A steering rod's ball joint is bolted under a tricycle's handlebar, and the bar needs something to take the bolt's clamp. The bar is weldable steel tube, 22.2 mm outside with 1.5 mm walls, lying level. We will drill it upright through its axis to suit your part.

An M6 × 45 bolt comes up through the joint's ball and through the bar to a lock nut on top, with about 6 kN of clamp. The ball has a flat top face 9 mm across with a 6 mm bore, and is 9 mm high. Around it is an eye 18 mm in diameter and 6.75 mm high, centred on the ball, that must swing without touching the bar. The rod pushes and pulls with up to 361 N. Outdoor use. Two per tricycle: 20,000 pieces.

Clamped directly, the thin tube would be squashed and the bolt would slacken. A sleeve right through the bar takes the clamp from nut to ball.

It is sawn from S235 tube, 10 mm outside with a 1.7 mm wall, then tumbled, welded in and powder coated with the bar. Flanged plugs in the bore must mask both end faces from the powder: a coat of some 0.07 mm on each would creep under the clamp, and the bolt, which 6 kN stretches by only about 0.05 mm, would slacken. The bare steel is greased at assembly against rust. The 6.6 mm bore clears the M6 bolt. The end covers the ball's whole 9 mm face; on that contact, 29 mm², 6 kN gives 204 MPa, and 135 MPa in the sleeve itself.

The length is 25.4 mm, so 1.6 mm stands out above and below the bar. That gives the weld an edge to run round, and it puts the eye's top 2.7 mm below the bar instead of 1.1 mm.

The part in OpenSCAD (millimetres):

```openscad
// Bar sleeve.

$fn = 96;

washer_t = 1.6;
bar_d = 22.2;

// takes the bolt's clamp through the bar
d = 10;
wall = 1.7;
long = bar_d + 2 * washer_t;

bore = d - 2 * wall;

eps = 0.01;

difference() {
    cylinder(d = d, h = long);
    translate([0, 0, -eps])
        cylinder(d = bore, h = long + 2 * eps);
}
```
